Design the enclosure under a drone's power sockets. It closes upward against a flat plate through a 2 mm foam frame, 184 x 60 outside, to be squeezed to 1.4 mm. Datum: the squeezed foam's lower face, at its middle.

Four 2.9 mm thread-forming screws come down at (±85, ±24). Inside hang two copper bars at 68 V, between 29 and 32 mm down. Seen from above, one covers y 12 to 26, with 14 mm tabs reaching to y = -6 at x = -47 and 21. The other is the same, turned half round. Their end pads start at x = ±59 and come within 4 mm of the middle line. Studs reach 49.1 mm down.

Leads leave at both ends through rubber plates 39.2 wide, 45.3 high and 5 thick, which must be gripped. A loose strand must not bridge the bars. Outdoors, in spray; 150 a year.

One deep, thin-walled box with a winding inner wall, at 150 a year, does not repay a mould. It is printed in PA12 powder, which needs no draft and no supports.

The tub is 184 x 60 x 53 with 1.6 mm walls. That depth leaves 2.3 mm under the studs. Round stops 1.4 mm high at the four screws meet the plate and set the foam's squeeze. Their bosses are 11 mm across with 2.4 mm pilot holes.

The bars pass each other at least 5 mm apart. A 1.6 mm barrier follows the middle of that gap round every tab and rises 10 mm above the bars.

At each end a slot 38 wide, 45 deep and 4 across takes the rubber plate from above. Being smaller than the rubber every way, it presses the plate tight round the leads.

The model, in build123d:

```python
"""Busbar tub."""

from build123d import *

ARM_Z = 500
SIDES = (1, -1)
BEAM_H = 66
TOP = ARM_Z + BEAM_H / 2
BLOCK_SCREWS = [(u, v) for u in (-85, 85) for v in (-24, 24)]
BLOCK_STOP = (6, 1.4)
BLOCK_BOSS_D = 11
TUB_Z = TOP - BLOCK_STOP[1]
SOCKET_X = 34
SOCKET_PINS = 13
BUSBAR_IN = 12
BUSBAR_W = 14
BUSBAR_L = 153
BUSBAR_PAD = 17.5
BUSBAR_TAB_END = -6
BARRIER_TOP = 513
TUB = (184, 60, 53)
TUB_WALL = 1.6
END_SEAL = (38, 45, 5)
END_SEAL_SLOT = 4
UP, DOWN = (Align.CENTER, Align.CENTER, Align.MIN), (Align.CENTER, Align.CENTER, Align.MAX)
END_SEAL_X = TUB[0] / 2 - TUB_WALL - END_SEAL_SLOT / 2


def barrier_line():
    """It winds round the tabs of both bars, half way between plus and minus."""
    y, last = (BUSBAR_IN - BUSBAR_TAB_END) / 2, (SOCKET_X + SOCKET_PINS + BUSBAR_W / 2 + BUSBAR_L / 2 - BUSBAR_PAD) / 2
    half = [(0, -y), (SOCKET_X, -y), (SOCKET_X, y), (last, y), (last, 0), (END_SEAL_X - END_SEAL_SLOT / 2 - TUB_WALL / 2, 0)]
    return [*[(-u, -v) for u, v in half[::-1]], *half]


(length, width, deep), (seal_w, seal_h, _), line = TUB, END_SEAL, barrier_line()
with BuildPart() as tub:
    with BuildSketch():
        RectangleRounded(length, width, 4)
    extrude(amount=-deep)
    with BuildSketch():
        RectangleRounded(length - 2 * TUB_WALL, width - 2 * TUB_WALL, 4 - TUB_WALL)
    extrude(amount=TUB_WALL - deep, mode=Mode.SUBTRACT)
    with Locations(*BLOCK_SCREWS):
        Cylinder(BLOCK_BOSS_D / 2, 12, align=DOWN)
        Cylinder(BLOCK_STOP[0] / 2, BLOCK_STOP[1], align=UP)
        Cylinder(1.2, 20, mode=Mode.SUBTRACT)
    with Locations(*[(s * END_SEAL_X, 0) for s in SIDES]):  # each end seal slides down between two lips
        Box(END_SEAL_SLOT + 2 * TUB_WALL, seal_w + 2 * TUB_WALL, deep, align=DOWN)
        Box(END_SEAL_SLOT, seal_w, seal_h, align=DOWN, mode=Mode.SUBTRACT)
        Box(END_SEAL_SLOT + 2 * TUB_WALL, seal_w - 2 * TUB_WALL, seal_h - TUB_WALL, align=DOWN, mode=Mode.SUBTRACT)
    with BuildSketch(Plane.XY.offset(-deep)):
        for (u, v), (x, y) in zip(line, line[1:]):
            with Locations(((u + x) / 2, (v + y) / 2)):
                Rectangle(abs(x - u) + TUB_WALL, abs(y - v) + TUB_WALL)
    extrude(amount=BARRIER_TOP - TUB_Z + deep)

result = tub.part
```
